We need the ring that joins a metal coupling ring to the mouth of a prosthetic forearm. Measure from the front face of the metal ring, positive toward the elbow. That ring is 48 mm across and 19 mm long, with a groove 2 mm wide at 7 to 9 mm. The forearm is a printed plastic tube, 66 mm across at its mouth, which is also at zero. It has a seat of 61.3 mm bore, 13 mm deep, that ends at a small shoulder.

The worst pull is 883 N along the axis, toward the hand. In front, a 43 mm collar turns by hand, and nothing may touch it. Skin, sweat and sleeves rub the visible face. 300 a year.

The ring has to fill the space between 48 and 61.3 mm and pass 883 N from one joint to the other. The stress is low, so I turn it from PVC tube, which takes adhesive well and doesn't corrode in sweat.

The bore is 48.1 mm and the outside 61 mm, which leaves 0.05 and 0.15 mm a side for adhesive. The bore covers the metal ring over 11 mm, of which the groove takes 2: 883 N on π × 48 × 9 = 1,360 mm² is 0.65 MPa. The outer joint, 13 mm long, sees 0.35 MPa. Both are low for a bonded joint. The bore also covers the groove, so adhesive can key there.

The front stands 0.6 mm proud of the tube's mouth, with a chamfered outer edge. Its face is dished, from 56 mm across down to the metal ring, which keeps it well clear of the turning collar. All of it can be turned in one chucking.

CAD program (FreeCAD, mm):

```python
"""End ring. Its axis is x, positive toward the elbow; the front face of the metal ring is at x = 12."""

import FreeCAD as App
import Part
from FreeCAD import Vector

ARM_FRONT_X = 12
RING_D = 48
END_RING_D = 61
END_RING_L = 13


def turned(profile):
    """Revolves a profile of (diameter, place along the axis)."""
    points = [Vector(at, d / 2, 0) for d, at in profile]
    face = Part.Face(Part.makePolygon(points + points[:1]))
    return face.revolve(Vector(0, 0, 0), Vector(1, 0, 0), 360)


END_RING_X = (ARM_FRONT_X - 0.6, ARM_FRONT_X + END_RING_L)
END_RING_OUTSIDE = [(END_RING_D - 1, END_RING_X[0]), (END_RING_D, END_RING_X[0] + 0.5), (END_RING_D, END_RING_X[1])]
END_RING_INSIDE = [(END_RING_D - 5, END_RING_X[0]), (END_RING_D - 7, ARM_FRONT_X + 1.5), (RING_D + 0.1, ARM_FRONT_X + 2), (RING_D + 0.1, END_RING_X[1])]

result = turned(END_RING_OUTSIDE + END_RING_INSIDE[::-1])
Part.show(result)
```
